Behind a window in the side of a robot's elbow housing sits the connector where the wrist cables part. The window is 172 x 70 mm with corners of 10, in the middle of a milled flat of 216 x 112, and needs a removable lid. Fixings may go anywhere on the flat around the window, into 5 mm threads in iron. The housing must keep out coolant and chips to IP65, and the lid carries nothing. Forty a year.

Sealing decides the layout, since nothing else loads the lid. It is a flat plate of 212 x 108, 2 mm inside the edge of the milled flat all round, with its corners rounded to 6.

Twelve M5 screws hold it: five along each long side, 48 apart, and one in the middle of each end, 45 from the corner screws. That close, 3 mm of steel presses the sealant evenly without a stiffening fold. The rows lie 10 outside the window, so an unbroken band of 7 mm is left between the window and the 5.5 holes.

The plate is mild steel, laser-cut in one pass and powder-coated. The hole pattern is the same from either end and either face, so it can't be put on the wrong way round.

The model, in FreeCAD:

```python
"""Hatch."""

import FreeCAD as App
import Part
from FreeCAD import Vector

SHEET = 3
CLEARANCE = {3: 3.4, 4: 4.5, 5: 5.5, 6: 6.6, 8: 9, 10: 11, 12: 13.5, 16: 17.5, 20: 22}


def spaced(count, pitch):
    return [(k - (count - 1) / 2) * pitch for k in range(count)]


HATCH = dict(w=212, h=108, screws=[(x, y) for x in spaced(5, 48) for y in (-45, 45)] + [(-96, 0), (96, 0)])


def cover_plate(w, h, screws, m=5, t=SHEET):
    """A flat cover."""
    plate = Part.makeBox(w, h, t, Vector(-w / 2, -h / 2, 0))
    corners = [e for e in plate.Edges if e.BoundBox.ZLength > t / 2]
    plate = plate.makeFillet(6, corners)
    holes = [Part.makeCylinder(CLEARANCE[m] / 2, t + 2, Vector(x, y, -1)) for x, y in screws]
    return plate.cut(holes)


def make_hatch():
    return cover_plate(**HATCH)


result = make_hatch()
Part.show(result)
```
